Protective earth wires are clamped beneath a motor drive, by hand, with one M4 screw at each terminal. This is the piece between screw and wire. In mm from the screw's axis and the face of the earth plate:

- Wires: usually 2.5 mm², at most 10 mm² (4 thick), one on either side of the screw, running up and down.
- Earth plate: 1.5 thick. On one side it ends at 6.0; on the other it has a window from 6.0 to 7.8, 6.6 high. A plastic wall 2 thick backs it, with the same end and window; the room behind that is free.
- Screw: M4 × 10 with a spring washer 7.6 across.
- The housing's floor lies 6 above the axis.
- The clamp must not turn with the screw, and no strand may escape sideways.
- Cabinet air of up to 40 °C.
- Each drive has two, so 100,000 are needed a year.

A flat washer would turn with the screw and push the wire out. This clamp is a saddle with two legs, stamped and bent from 1.2 mm DC01 steel and zinc plated against rust.

It is 15.2 mm wide, so each leg's inner face stands 6.4 mm from the axis. That leaves 4.4 mm beside the M4 screw, enough for a wire 4 mm thick, and the leg fences its strands in.

One leg passes the end of the earth plate, the other runs in its window. At 6 mm wide it has 0.3 mm of play above and below, so the clamp can't turn. The legs are 6.5 mm long: on the thickest wire they still reach 2.5 mm past the plate's face, through its 1.5 mm.

The saddle is 8 mm long, which carries the whole spring washer and stays 2 mm below the housing's floor. Both sides are alike, so it fits either terminal.

The part in build123d (millimetres):

```python
"""Earth clamp. A saddle for a conductor of up to 10 mm2 on each side of its screw. Its legs reach past the earth plate: they fence the wires in and keep it from turning.

The origin lies on the screw's axis, at the saddle's underside, which rests on the wires. z points away from the earth plate, and y is up on the drive."""

import math
from build123d import *

PLAY = 0.2
EARTH_CLAMP, EARTH_CLAMP_BEND, EARTH_CLAMP_HOLE = (15.2, 8, 6.5), 0.6, 4.2  # a saddle: width, length and legs
CLAMP_SHEET, CLAMP_LEG = 1.2, 6  # its thickness and the width of its legs
CUT = Mode.SUBTRACT
SIDES = (-1, 1)


def level(z):
    """The plane at z that looks up; its coordinates are x and y."""
    return Plane.XY.offset(z)


def span(middle, size):
    return middle - size / 2, middle + size / 2


def patch(plane, us, vs, radius=0):
    """Sketch of a rectangle between two pairs of limits."""
    with BuildSketch(plane) as sketch:
        with Locations((sum(us) / 2, sum(vs) / 2)):
            Rectangle(abs(us[1] - us[0]), abs(vs[1] - vs[0]))
        if radius:
            fillet(sketch.vertices(), radius)
    return sketch.sketch


def discs(plane, diameter, places=((0, 0),)):
    """Sketch of like circles."""
    with BuildSketch(plane) as sketch:
        with Locations(*places):
            Circle(diameter / 2)
    return sketch.sketch


def bent_angle(plane, corner, legs, sheet, radius=None):
    """Sketch of sheet bent square, as a rule at an inside radius of one thickness: the outer corner, and the signed lengths of both legs."""
    (u, v), (du, dv), radius = corner, legs, radius or sheet
    inner = (u + math.copysign(sheet, du), v + math.copysign(sheet, dv))
    with BuildSketch(plane) as sketch:
        Polygon(corner, (u + du, v), (u + du, inner[1]), inner, (inner[0], v + dv), (u, v + dv), align=None)
        fillet(sketch.vertices().sort_by_distance((*corner, 0))[0], radius + sheet)
        fillet(sketch.vertices().sort_by_distance((*inner, 0))[0], radius)
    return sketch.sketch


width, length, leg = EARTH_CLAMP
with BuildPart() as clamp:
    for hand in SIDES:
        extrude(bent_angle(Plane.XZ, (hand * width / 2, CLAMP_SHEET), (-hand * width / 2, -leg - CLAMP_SHEET), CLAMP_SHEET, EARTH_CLAMP_BEND), CLAMP_LEG / 2, both=True)
    extrude(patch(level(0), span(0, width - 2 * (CLAMP_SHEET + EARTH_CLAMP_BEND + PLAY)), span(0, length)), CLAMP_SHEET)
    extrude(discs(level(0), EARTH_CLAMP_HOLE), CLAMP_SHEET, mode=CUT)

result = clamp.part
```
